Seven shaft ends in a grinding machine each need a washer that keeps a hub, sleeve or axle in place, held by one central M12 countersunk screw. That makes 140 a year. The shafts measure 35, 38 and 42 mm, and all driven hubs are keyed, so the washer carries no torque. The tightest place is a pulley with a recess Ø50 and 10 deep, close behind a guard: nothing may stand out of it. The widest is a hollow shaft with a 42 mm bore, on whose end face the washer has to bear. Some of them turn at up to 2,930 rpm, in dust.

One washer for all seven places means one setting on the lathe for 140 pieces. Two of the places fix its diameter: it must exceed the 42 mm bore and enter the 50 mm recess. At 48 it bears on a ring 3 mm wide and keeps 1 mm of air in the recess.

The thickness is 10, flush with the recess. The countersink is 6.7 mm deep, so the screw's head lies flush too, and 3.3 mm of straight hole remains below it.

I turn it from C45 bar, harder than plain mild steel under the narrow bearing ring and the screw's cone, then part it and face it. The outer edge has a 1 mm chamfer on the screw's side only; the clamping face keeps its full width.

CAD program (build123d, mm):

```python
"""Large end washer."""

from build123d import *

CLEAR = {3: 3.2, 5: 5.5, 6: 6.6, 8: 9, 10: 11, 12: 13.5, 16: 17.5}  # ISO 273, medium, but fine for M3
lead_in = 1
WASHER = {10: (32, 8), 12: (48, 10)}  # end washers by their screw: diameter, thickness


def countersunk(centres, d, z, depth, on=Location()):
    """Holes for ISO 10642 screws whose heads lie flush at z."""
    with Locations(*[on * Pos(x, y, z) for x, y in centres]):
        CounterSinkHole(CLEAR[d] / 2, 1.12 * d, depth, counter_sink_angle=90)


def spun(points, mode=Mode.ADD, on=Location()):
    """Revolves an outline (radius, z) about the z axis; `on` may turn it over."""
    corners = [(on * Pos(r, 0, z)).position for r, z in points]
    revolve(Face(Wire.make_polygon(corners)), Axis.Z, mode=mode)


screw = 12

d, t = WASHER[screw]
with BuildPart() as p:
    spun([(0, 0), (d / 2, 0), (d / 2, t - lead_in), (d / 2 - lead_in, t), (0, t)])
    countersunk([(0, 0)], screw, t, t)

result = p.part
```
